- Front half of the shell round a toy robot's left upper arm, which a child grips to pose the arm.
- Datum: the shoulder ball's centre. The elbow's centre lies 21 mm outward and 48 mm below it.
- Shoulder ball: radius 20.3 mm. The shell moves with the arm and must not rub on it.
- The arm lifts outward by up to 78° about the ball's centre. The shoulder ring stands over the top of the ball, and reaches 5.4 mm outward of that centre.
- Inside runs the arm's link, 4 mm thick and centred on the plane where the two halves meet. It has two 2.4 mm holes, at 16.5 mm out and 28 mm down, and at 20.5 mm out and 17.5 mm down. Round each, both faces are sunk 0.5 mm over 7.3 mm. Two flanges, 2.3 mm thick, stand 5 mm to either side of that plane: one from 13.2 mm out and 37 mm down to 10.2 mm out and 20.4 mm down, the other from 23.2 mm out and 35 mm down to 22 mm out and 23.5 mm down. Toward the elbow the link ends in a round neck, 15.4 mm across.
- The forearm's rim swings about the elbow, and rises up to 10.5 mm above its centre some 10 mm ahead of it. The forearm is splayed outward by 12°.
- A forced arm gives way at 100 mN·m, about 3 N at the grip.
- 100,000 a year.

The link carries the arm's load, so this piece is a cover and a grip. ABS with a 1.5 mm wall is enough for 3 N.

It is held by pinching the link. Two 4.4 mm bosses reach to 1.5 mm from the parting, which seats them 0.5 mm deep in the link's recesses. They clear its flanges by 1.5 mm. Screws from the rear half pass through the link into their pilots, and so fix shell and link together.

At the top, the shell is cut by a sphere of 20.65 mm round the shoulder's centre. It hugs the ball with a gap of 0.35 mm and keeps that gap at every lift. The shell ends 2 mm below that centre, which leaves 1 mm to the shoulder ring at full lift.

The lower edge slopes by 12° to follow the splayed forearm. It also rises toward the front by about 20°, because the forearm's rim comes up there when the elbow swings.

The half is drafted from its parting, and its bosses point the same way, so a straight-pull mould makes it.

The part in CadQuery (millimetres):

```python
"""Left upper arm front. The origin lies on the floor under the robot's middle: the shoulder ball's centre is at (50, 0, 214), x points outward, -y to the front and z up."""

import math
import cadquery as cq

COVER_WALL = 1.5
DRAFT = 1
PIN_DRAFT = 0.7
SKIN_DRAFT = 1.5
PILOT, BOSS = 1.7, 4.4  # for tapping screws of 2.2
REACH = 55

SHOULDER, BALL_X, BALL_R = (0, 214), 50, 20.3
LINK_THICK = 4

# rows (z, x0, x1, y0, fullness); fullness 2 is an ellipse, 5 nearly square
UPPER_ARM = (
    (167, 60.5, 82, -10.5, 2.4), (176, 58, 80.6, -11.5, 2.4), (184, 54.7, 78.7, -12.8, 2.4),
    (192, 54.5, 78, -13.3, 2.4), (200, 57, 77.8, -12, 2.4), (207, 62, 77.3, -8.5, 2.5),
    (210.5, 65, 76.5, -6.5, 2.6), (212, 67.5, 75, -4, 2.6))
UPPER_ARM_SCREWS = ((66.5, 186), (70.5, 196.5))


def distance(a, b):
    """How far apart two rows are along the surface."""
    return math.hypot(b[0] - a[0], max(abs(v - u) for u, v in zip(a[1:4], b[1:4])))


def running(steps):
    """The running total of the steps, from 0."""
    run = [0]
    for step in steps:
        run.append(run[-1] + step)
    return run


def faired(rows):
    """Many rows on curves that pass through the given ones and never overshoot them."""
    steps = [distance(a, b) for a, b in zip(rows, rows[1:])]
    rates = [[(v - u) / h for u, v in zip(a, b)] for a, b, h in zip(rows, rows[1:], steps)]
    slopes = [rates[0], *([2 * p * q / (p + q) if p * q > 0 else 0 for p, q in zip(a, b)] for a, b in zip(rates, rates[1:])), rates[-1]]
    fine = []
    for k, h in enumerate(steps):
        count = math.ceil(h / 0.2)
        for t in (i / count for i in range(count)):
            fine.append([(1 + 2 * t) * (1 - t) ** 2 * a + t * (1 - t) ** 2 * h * p + t * t * (3 - 2 * t) * b + t * t * (t - 1) * h * q
                         for a, b, p, q in zip(rows[k], rows[k + 1], slopes[k], slopes[k + 1])])
    return [*fine, list(rows[-1])]


FINE = faired(UPPER_ARM)
HEIGHTS = [r[0] for r in FINE]


def between(rows, keys, key):
    """The row at which the rising keys reach key."""
    k = min(max(sum(low <= key for low in keys) - 1, 0), len(rows) - 2)
    t = (key - keys[k]) / (keys[k + 1] - keys[k])
    return [a + (b - a) * t for a, b in zip(rows[k], rows[k + 1])]


def row_at(z, inset=0.0):
    """The skin's row at z, moved in by inset square to its surface."""
    row = between(FINE, HEIGHTS, z)
    if inset:
        turns = [math.pi * k / 48 for k in range(49)]
        near = [(between(FINE, HEIGHTS, min(max(z + inset * math.cos(t), HEIGHTS[0]), HEIGHTS[-1])), inset * math.sin(t)) for t in turns]
        row[1] = max(r[1] + step for r, step in near)
        row[2] = min(r[2] - step for r, step in near)
        row[3] = max(r[3] + step for r, step in near)
    return row


def stations(inset):
    """Rows at even steps along the surface: a loft through uneven ones bulges."""
    low, high = UPPER_ARM[0][0] + inset, UPPER_ARM[-1][0] - inset
    fine = [row_at(low + (high - low) * (1 - math.cos(math.pi * k / 120)) / 2, inset) for k in range(121)]
    run = running(distance(a, b) for a, b in zip(fine, fine[1:]))
    count = min(max(round(run[-1] / 4), 12), 26)
    return [between(fine, run, run[-1] * k / count) for k in range(count + 1)]


def arch(row, base, lean, tilt):
    """The front of a row as a spline standing on y = base; its feet lean in by lean, and its plane tilts by tilt, for draft."""
    z, x0, x1, y0, power = row
    crown, half, high = (x0 + x1) / 2, (x1 - x0) / 2, base - y0
    lean = min(lean * high, 0.25 * (x1 - x0))
    fine = []
    for k in range(241):
        t = math.pi * k / 240
        rise = math.sin(t) ** (2 / power) if 0 < k < 240 else 0
        across = (half - lean * rise) * abs(math.cos(t)) ** (2 / power)
        fine.append((crown - math.copysign(across, math.cos(t)), base - high * rise, z + tilt * high * rise))
    run = running(math.dist(p, q) for p, q in zip(fine, fine[1:]))
    points = [cq.Vector(*between(fine, run, run[-1] * k / 14)) for k in range(15)]
    ways = [cq.Vector(lean, -way * high, way * tilt * high).normalized() * (run[-1] / 14) for way in (1, -1)]
    return cq.Edge.makeSpline(points, tangents=ways, parameters=list(range(15)), scale=False)


def body(inset=0.0, past=0.0):
    """The drafted front half of the skin, inset as given, which reaches past the parting by past."""
    rows, wires = stations(inset), []
    slope = math.tan(math.radians(SKIN_DRAFT))
    for k, row in enumerate(rows):
        before, after = rows[max(k - 1, 0)], rows[min(k + 1, len(rows) - 1)]
        steep = min(math.hypot(1, max(abs(q - p) for p, q in zip(before[1:3], after[1:3])) / (after[0] - before[0])), 3)
        tilt = slope * 0.6 * (1 - 2 * (row[0] - rows[0][0]) / (rows[-1][0] - rows[0][0]))
        edge = arch(row, past, slope * steep, tilt)
        wires.append(cq.Wire.assembleEdges([edge, cq.Edge.makeLine(edge.endPoint(), edge.startPoint())]))
    return cq.Workplane(obj=cq.Solid.makeLoft(wires))


def surface(at, inset=0.0):
    """The y at which the skin lies over the point at = (x, z)."""
    _, x0, x1, y0, power = row_at(at[1], inset)
    crown = (x0 + x1) / 2
    return y0 * max(1 - abs((at[0] - crown) / (x1 - crown)) ** power, 0) ** (1 / power)


def rod(at, d, a, b, draft):
    """A round of diameter d at y = a that widens toward y = b, further in front, by the draft."""
    x, z = at
    return cq.Solid.makeCone(d / 2, d / 2 + (a - b) * math.tan(math.radians(draft)), a - b, cq.Vector(x, a, z), cq.Vector(0, -1, 0))


# the room inside, less the bosses for the screws
tip = 0.5 - LINK_THICK / 2
room = body(COVER_WALL, 1.0)
for at in UPPER_ARM_SCREWS:
    room = room.cut(cq.Workplane(obj=rod(at, BOSS, tip, -REACH, DRAFT)))

hem = cq.Workplane(obj=cq.Solid.extrudeLinear(
    cq.Face.makeFromWires(cq.Wire.makePolygon(
        [cq.Vector(x, 1.5, z) for x, z in ((52, 170.3), (86, 177.6), (86, 158), (52, 158))], close=True)),
    cq.Vector(0, -17, 6.3)))
socket = cq.Workplane("XZ", origin=(BALL_X, 0, SHOULDER[1])).sphere(BALL_R + 0.35)

result = body().cut(room).cut(hem).cut(socket)

# the drafted holes for the tapping screws, cored down to the wall
for at in UPPER_ARM_SCREWS:
    result = result.cut(cq.Workplane(obj=rod(at, PILOT + 0.1, tip + 0.2, surface(at, COVER_WALL), -PIN_DRAFT)))
```
